Design the link that joins a robot arm's elbow joint to its forearm tube, round a right angle.

Datum: the point where the joint's axis (y) meets the forearm's axis (z).

- Joint face: at y = 62 mm, 115 mm across. The joint has an 86 mm pilot, 3 mm high, ten M4 screws on a 97 mm circle that reach 8 mm in, and a 4 mm dowel on that circle toward -z. The first screw is 18 degrees from the dowel.
- Forearm face: at z = 77 mm, 77 mm across. Pilot 52 mm, 2.5 mm high, eight M3 on 62 mm reaching 5.5 mm in, a 3 mm dowel toward -y, first screw at 22.5 degrees.
- Nothing may pass y = 62, where the joint's housing turns.

The drive's peak is 150 N m about y. Two pairs of wires run inside from face to face. It is in plain view and wiped with disinfectant. Yearly need: 1,500.

Two round faces of different size at a right angle, with wires between them, call for a hollow casting. A356 fills such a shape well, and 1,500 a year repay a die with a sand core.

The body narrows along a bend from 115 to 77 mm. Its sections are ovals, widest on the plane through both axes, so the die parts there and the outside leaves it freely.

The wall is 4.5 mm, and thins to about 4 mm on the outside of the bend, where the sections lie aslant to the surface. At the forearm end, the smallest section, 150 N m makes about 9 MPa, so casting and stiffness set the wall, not strength.

Behind the faces the metal is 10 and 7 mm thick, which gives threads 9 and 6.5 mm deep; their drills run out into the hollow. The pilot bores, 86 and 52 mm, open right through. They locate the neighbours, let the core out and pass the wires. Only the faces, bores and holes are machined; the rest is painted.

The model, in build123d:

```python
"""Elbow."""

import math
from collections import namedtuple
from functools import cache
from build123d import *

ARM_OFFSET = 138
LEAD_IN = 0.4
PITCH = {2: 0.4, 2.5: 0.45, 3: 0.5, 4: 0.7, 5: 0.8, 6: 1, 8: 1.25, 12: 1.75}
TAP_DRILL = {2: 1.6, 2.5: 2.05, 3: 2.5, 4: 3.3, 5: 4.2, 6: 5, 8: 6.8, 12: 10.2}


def ring(count, circle, start=0):
    """Places evenly spaced on a circle of that diameter."""
    return [polar(circle / 2, start + 360 * k / count) for k in range(count)]


def polar(radius, angle):
    return radius * math.cos(math.radians(angle)), radius * math.sin(math.radians(angle))


def two_sizes(**pairs):
    return [namedtuple("Joint", pairs)(*sizes) for sizes in zip(*pairs.values())]


LARGE, SMALL = two_sizes(
    name=("Large", "Small"),
    # housing and cap
    od=(115, 77), length=(136, 99), cross=(76, 55), branch=(62, 47), seam=(0.4, 0.4),
    cap_eye=(90, 60), cap_circle=(107, 71), cap_screw=(2.5, 2), cap_h=(2.2, 2),
    skirt=(110, 72), seat=(104, 69), neck=(83.5, 53.5), bore=(102, 67), shoulder=((26, 34), (18, 23)),
    # coupling between a joint and the next link
    pilot=(86, 52), pilot_h=(3, 2.5), lip=(10, 7), rim=(6, 4.5), dowel=(4, 3), gland=((1.7, 2.7), (1.3, 2)),  # gland: the lip seal's groove, deep and wide
    link_circle=(97, 62), link_count=(10, 8), link_screw=(4, 3), link_len=(14, 10),
    eye=(7.4, 5.9), twist=(8, 10), key_way=(4, 3.4),  # the output flange's keyholes: eye and angle; the hole that leads a long key down to them
    # strain wave gear, sizes 25 and 14, and its crossed roller bearing
    hub=(11, 8), hub_od=(60, 36), hub_bore=(26, 14), hub_circle=(42, 23), hub_count=(8, 6), hub_screw=(8, 4), hub_len=(30, 20),
    race=(70, 42), cup=(61, 35), boss_top=(31, 21), teeth=((46, 57), (28, 35)), spline_od=(82.5, 52.5),
    gear_circle=(94, 61), gear_count=(8, 6), gear_screw=(4, 3), gear_len=(20, 16),
    # motor cartridge
    bell_od=(86, 55), register=(82, 52), bell_foot=((101, 5), (66, 3)), bell_room=(77, 48), rear=((93, 102), (60, 67)), plate=(4, 3),
    stator=(80, 50), stack=((70, 87), (44, 56)), winding=(5.5, 3.5), rotor=(49, 30), rotor_seat=(33, 19.5),
    bearing=((30, 42, 7), (17, 26, 5)), front=(62, 38.5), seal=((37, 4), (23, 3)), nose=(47, 30), wave=((4, 0.45), (3, 0.3)),
    shaft_bore=(23, 12), bush_seat=(24, 13), shaft_end=(28, 16), flats=(26.5, 15), collar=((35, 2), (20.5, 1.5)), shaft_top=(118, 79),
    brake=((60, 14), (36, 11)), lead=((34.6, 7, 16), (21.2, 6, 13)), tube=(21, 11),  # lead: radius, width and length of the slot that passes the motor's plug
    output_ring=(31, 19), motor_ring=((37, 45), (24, 32)), poles=(64, 44),  # the encoders' magnets
    # driver board
    board_z=(124, 85), board=((98, 18), (64, 12)), notch=((36, 28), (24, 17)), post_circle=(76, 47), post=(3, 2.5),
    wire=((5, 2), (3, 1.6)), socket_y=((5.5, -7), (6, -4.8)), socket_h=(4, 1.6),  # power pair and bus pair; their height over the board
    sockets=((-27, 30, 30), (-19, 16, 17)),  # x of the mouths: the two that face the tube, then power and bus at the notch
    tie=((-11.8, -6, 8), (-13.3, -5.5, 7.5)),  # x of the tie that takes the twist off the incoming leads, and y of its two holes
    phase=((1.8, 3.5), (1.2, 2.5)), mouths=((32, 36), (22.5, 24.5)),  # the motor's leads, thick and apart; radii of the motor's and the brake's socket
)
link_holes = lambda j: ring(j.link_count, j.link_circle, 180 / j.link_count)
dowel_hole = lambda j: [(j.link_circle / 2, 0)]
link_depth = lambda j: j.link_len - j.rim + 1
ELBOW_REACH, ELBOW_FACE, ELBOW_WALL = 77, ARM_OFFSET - LARGE.cross, 4.5
ELBOW = [((ELBOW_FACE, -57.5), (ELBOW_FACE, 57.5), 57.5), ((45, -56.5), (55, 57.8), 56.5), ((22, -52), (49, 59), 54),
         ((-4, -41), (45, 61), 50), ((-25, -19), (42, 64), 46), ((-35, 10), (40, 68), 42.5), ((-38, 45), (38.8, 72.5), 39.5),
         ((-38.5, ELBOW_REACH), (38.5, ELBOW_REACH), 38.5)]


def outline(*corners, plane=Plane.XY):
    """A polygon. A corner (x, y, c) is chamfered by c, and (x, y, 0, r) is rounded by r."""
    with BuildSketch(plane) as sketch:
        Polygon(*[c[:2] for c in corners], align=None)
        for c in corners:
            if len(c) > 2:
                vertex = sketch.vertices().sort_by_distance((*c[:2], 0))[0]
                fillet(vertex, c[3]) if len(c) > 3 else chamfer(vertex, c[2])
    return sketch.sketch


def section(*corners):
    """Half the section of a round piece, in radius and height."""
    return outline(*corners, plane=Plane.XZ)


def cut(tool, places, at=Location()):
    """Takes the tool away at each (x, y) of the frame `at`."""
    add([at * Pos(*p) * tool for p in places], mode=Mode.SUBTRACT)


@cache
def drilled(d, depth, point=True):
    """A hole down from z = 0."""
    with BuildPart() as tool:
        revolve(section((0, 0), (d / 2, 0), (d / 2, -depth), (0, -depth - 0.3 * d * point)), Axis.Z)
    return tool.part


@cache
def tapped(d, depth):
    """A blind thread down from z = 0, drilled three pitches deeper."""
    r, floor = TAP_DRILL[d] / 2, depth + 3 * PITCH[d]
    with BuildPart() as tool:
        revolve(section((0, 0), (d / 2, 0), (d / 2, -depth), (r, -depth), (r, -floor), (0, -floor - 0.6 * r)), Axis.Z)
    return tool.part


def frame(origin, z, x):
    return Plane(origin=origin, x_dir=x, z_dir=z).location


X, Y, Z = Vector(1, 0, 0), Vector(0, 1, 0), Vector(0, 0, 1)


def couple(j, at):
    """The coupling that takes an output flange or a tube flange: pilot bore, screw ring and dowel."""
    r, c = j.pilot / 2, LEAD_IN
    with BuildPart(mode=Mode.PRIVATE) as bore:
        revolve(section((0, 0), (r + c, 0), (r, -c), (r, -j.lip - 1), (0, -j.lip - 1)), Axis.Z)
    cut(bore.part, [(0, 0)], at)
    cut(tapped(j.link_screw, link_depth(j)), link_holes(j), at)
    cut(drilled(j.dowel, j.rim), dowel_hole(j), at)


def loop(points):
    return Edge.make_spline(points, periodic=True, parameters=list(range(len(points) + 1)))


@cache
def elbow_body(wall=0):
    """A bend that narrows from the large joint to the forearm; with a wall, the room inside it."""
    wires = []
    for outer, inner, half in ELBOW:
        a, b = Vector(0, *outer), Vector(0, *inner)
        across = (a - b).normalized() * ((a - b).length / 2 - wall)
        wires.append(Wire([loop([(a + b) / 2 - across * math.cos(t) + X * (half - wall) * math.sin(t) for t in (k * math.pi / 12 for k in range(24))])]))
    return Solid.make_loft(wires)


ELBOW_JOINT, ELBOW_TUBE = frame((0, ELBOW_FACE, 0), Y, -Z), frame((0, 0, ELBOW_REACH), Z, -Y)


@cache
def elbow_room():
    with BuildPart() as room:
        add(elbow_body(ELBOW_WALL))
        split(bisect_by=Plane(ELBOW_JOINT).offset(-LARGE.lip), keep=Keep.BOTTOM)
        split(bisect_by=Plane(ELBOW_TUBE).offset(-SMALL.lip), keep=Keep.BOTTOM)
    return room.part


@cache
def make_elbow():
    with BuildPart() as elbow:
        add(elbow_body())
        add(elbow_room(), mode=Mode.SUBTRACT)
        couple(LARGE, ELBOW_JOINT)
        couple(SMALL, ELBOW_TUBE)
    return elbow.part


result = make_elbow()
```
